A cabinet door of 4 mm ABS sheet is held shut by a magnet. This block carries the magnet from the door across to the steel frame behind.

- With the door shut, its inner face is 43.5 mm in front of the frame.
- Magnet: 8 mm across, 3 mm thick. It must touch the frame, and the block must not.
- The frame offers a band at least 22 mm high. A flange projects forward from the band's upper edge; the magnet's centre is 13 mm below that edge.
- No screws may show on the door's outside.
- The magnet pulls with up to 15 N, thousands of times.
- 400 a year.

With no screws allowed through the door, the block has to be bonded, so it is ABS like the door: one adhesive joins both faces equally well. Its foot of 20 x 12 mm gives about 240 mm², and 15 N pulls on that with only 0.06 MPa.

The block is 43 mm long, 0.5 mm less than the gap. A pocket 8.1 mm across and 2.5 mm deep takes the 3 mm magnet, which then stands 0.5 mm proud and meets the steel first. The pocket is 0.1 mm wider than the magnet and can't hold it by itself, so the magnet is glued to its floor with epoxy; 15 N on that face of 50 mm² is 0.3 MPa.

The 12 mm side stands upright. Its top is then 7 mm below the band's edge, clear of the flange. The 2 mm corner radii run the full length, so it is milled as a simple prism with one pocket; 400 a year wouldn't repay a mould.

CAD program (FreeCAD, mm):

```python
"""Catch block, drawn from the middle of its bonded foot: z points back to the frame, and the 12 mm side along y is upright on the door."""

import FreeCAD as App
import Part
from FreeCAD import Vector

DOOR_T = 4
FRAME_Y = (47.5, 49)
CATCH = (20, 12)
MAGNET = (8, 3)

length = FRAME_Y[0] - DOOR_T - 0.5
catch = Part.makeBox(CATCH[0], CATCH[1], length, Vector(-CATCH[0] / 2, -CATCH[1] / 2, 0))
upright = [e for e in catch.Edges if e.BoundBox.ZLength > length / 2]
catch = catch.makeFillet(2, upright)

depth = MAGNET[1] - 0.5
catch = catch.cut(Part.makeCylinder((MAGNET[0] + 0.1) / 2, depth, Vector(0, 0, length - depth)))

result = catch
Part.show(result)
```
